- Wets the floor ahead of a rotating brush with a flat fan, spread across the direction of travel.
- Datum: front face of the bracket tab that holds it; z is the spray direction, 15 degrees below level. The tab's hole is 86 mm above the floor.
- Tab: 1.9 mm thick, with a 6.2 mm hole. It can be reached from both sides.
- Supply from behind: soft hose, 4 mm bore and 6 mm outside.
- Flow: 75 mL/min, at about 0.5 bar.
- The water has passed a 0.15 mm mesh.
- It swings with the brush and gets splashed.
- Two are needed a year.

At 75 mL/min a wide hole would only dribble. An opening as large as a 0.5 mm hole has 0.196 mm² of area, so water leaves at 1,250 / 0.196 = 6,400 mm/s.

Brass turns cleanly and doesn't rust, and a lathe makes barb, thread and bore in line. A 3 mm passage ends in a dome of 1.5 mm radius, 2.42 mm from the tip. A common drill stops with its point 3.2 mm from the tip, and one ground to a round nose cuts the dome. A 60 degree vee notch, milled 2.6 mm deep across the tip, breaks 2.6 - 2.42 = 0.18 mm into it. That opens a slot about 1.4 mm long and 0.2 mm wide, again with about 0.2 mm² of area, and the water spreads along it to a flat fan. A 0.5 mm hole ahead of the passage wouldn't do: if the notch left only 0.45 mm of it, the water would come out as a round jet between the notch's sloping sides. The 0.15 mm mesh guards the slot with little to spare, and a fine grain can still lodge at its narrow ends, where a soft brush clears it. Mill the last of the notch in small steps until 75 mL/min passes at 0.5 bar, and check the fan's width then, as so low a pressure may leave it narrow.

A 12 mm shoulder rests on the tab, and an M6 thread takes a thin nut behind it. The nut also lets the fan be turned level. A 4.8 mm barb ridge grips the hose.

CAD program (OpenSCAD, mm):

```openscad
// Nozzle. z = 0 on the arm's tab. A vee notch breaks into the passage's domed end, and opens a slot that spreads the jet to a flat fan along x.

$fn = 96;
eps = 0.01;

NOZZLE_NECK = 8;
NOZZLE_TIP = 15;
NOZZLE_BORE = 3;
// Dome and notch are measured from the tip, and overlap by 0.18: two such slots pass the pump's 150 mL/min at 6.4 m/s and about 0.5 bar
DOME_DEPTH = 2.42;
NOTCH_DEPTH = 2.6;
NOTCH_ANGLE = 60;
BARB = 10;
BARB_D = 4.2;
BARB_RIDGE = 4.8;

plain = false;

neck = -NOZZLE_NECK;
tail = -NOZZLE_NECK - BARB;
passage = NOZZLE_BORE / 2;
dome = NOZZLE_TIP - DOME_DEPTH - passage;  // the dome's centre

// The round piece, with the domed passage in its profile (radius, z).
module body() {
    steps = $fn / 4;
    rotate_extrude()
        polygon(concat(
            [[passage, tail], [1.9, tail], [BARB_RIDGE / 2, tail + BARB / 2], [BARB_D / 2, tail + BARB / 2], [BARB_D / 2, neck],
             [2.3, neck], [3, neck + 0.7], [3, -2.2], [2.3, -1.5], [2.3, 0],
             [6, 0], [6, 9], [4.5, 10.5], [4.5, 11.5], [2.5, NOZZLE_TIP], [0, NOZZLE_TIP]],
            [for (i = [0 : steps]) let (a = 90 - 90 * i / steps) [passage * cos(a), dome + passage * sin(a)]]
        ));
}

// The vee across the tip, along x.
module notch() {
    height = NOTCH_DEPTH + eps;
    lip = height * tan(NOTCH_ANGLE / 2);
    translate([0, 0, NOZZLE_TIP - NOTCH_DEPTH])
        rotate([90, 0, 90])
            linear_extrude(12, center = true)
                polygon([[0, 0], [lip, height], [-lip, height]]);
}

difference() {
    body();
    if (!plain) notch();
}
```
